Grippers and torches bolt to this part, the last link of a 10 kg robot arm.

- Tool side to ISO 9409-1-50-4-M6: 63 mm outside, 31.5 mm recess, four M6 on a 50 mm circle, and a 6 mm dowel hole on that circle, midway between two threads.
- The tool face lies 30 mm ahead of the reducer's output face, about one axis.
- Reducer output: 54 mm pilot standing 4 mm out of its fixed case; eight M3 threads on a 40 mm circle, starting 22.5° from the tool's dowel; a 3 mm dowel on that circle, 90° from it.
- A gauge 6 mm thick, its stem 8 mm wide along the axis, stands 28 mm from the axis and 21 mm behind the tool face, in line with the tool's dowel.
- Up to 74 N m bending and 34 N m torque.
- Tools are changed often, among spatter. 400 a year.

Frequent tool changes wear the M6 threads first, so the flange is 42CrMo4, turned from bar and blackened. The threads are 10 mm deep.

The back has a 54 mm seat, 3 mm deep. The pilot stands out 4 mm, which leaves 1 mm between the turning flange and the fixed case.

The eight M3 screws go in from the tool side, and their heads sink 15 mm. A tool can then lie flat, and short screws do the job. Their angle puts them between the tool's M6 and dowel holes, with 4 mm of metal left. Friction holds about 8 × 4,000 × 0.15 × 0.02 = 96 N m against the 34 N m of torque. Bending adds 4 × 74 / (8 × 0.04) = 925 N to the worst screw.

The gauge gets a keyway 6 mm wide and 16 mm long in the rim, with its floor 28 mm from the axis. It is milled in line with the tool's dowel, so zero can be read with a tool fitted.

The model, in CadQuery:

```python
"""Tool flange. z runs along its axis toward the tool, from the wrist centre: the reducer's output face lies at z = 99, the tool face at z = 129."""

import cadquery as cq

LEAD = 0.8
ZERO_PIN = 6  # thickness of the zero gauge, and width of its keyway

FLANGE_X = 129
HAND_FRONT = 79
J6_OUTPUT_X = HAND_FRONT + 20
FLANGE_OUT = [(31.5 - LEAD, J6_OUTPUT_X - 3), (31.5, J6_OUTPUT_X - 3 + LEAD), (31.5, FLANGE_X - 1), (30.5, FLANGE_X)]
FLANGE_SEAT = [(27.5, J6_OUTPUT_X - 3), (27, J6_OUTPUT_X - 2.5), (27, J6_OUTPUT_X)]
FLANGE_NOTCH_X, FLANGE_NOTCH_R, FLANGE_NOTCH_LENGTH = 108, 28, 16  # the keyway for the zero gauge, in line with the tool's dowel: its middle and its floor
FLANGE_RECESS = [(15.75, FLANGE_X - 6), (15.75, FLANGE_X - 0.5), (16.25, FLANGE_X)]

flange = (
    cq.Workplane("XZ")
    .polyline([*FLANGE_OUT, *FLANGE_RECESS[::-1], (0, FLANGE_X - 6), (0, J6_OUTPUT_X), *FLANGE_SEAT[::-1]])
    .close()
    .revolve(360, (0, 0, 0), (0, 1, 0))
)

tool_face = cq.Workplane("XY", origin=(0, 0, FLANGE_X))

# Socket screws to the reducer's output, M3
flange = flange.copyWorkplane(tool_face).polarArray(20, 22.5, 360, 8).cboreHole(3.4, 6, FLANGE_X - J6_OUTPUT_X - 15)

# The dowel that clocks the joint
pin_hole = cq.Workplane("XY", origin=(0, 0, J6_OUTPUT_X)).moveTo(20, 0).circle(3 / 2).extrude(10 / 2 + 2)
flange = flange.cut(pin_hole)

# Tapped holes for the tool, M6, with their core holes 3 pitches deeper
flange = flange.copyWorkplane(tool_face).polarArray(25, 45, 360, 4).cboreHole(5, 6, 10, 13)

# The tool's dowel
flange = flange.copyWorkplane(tool_face).pushPoints([(0, 25)]).hole(6, 8)

flange_notch = (
    cq.Workplane("XZ", origin=(0, FLANGE_NOTCH_R, FLANGE_NOTCH_X))
    .slot2D(FLANGE_NOTCH_LENGTH, ZERO_PIN, 90)
    .extrude(-ZERO_PIN)
)
flange = flange.cut(flange_notch)

result = flange
```
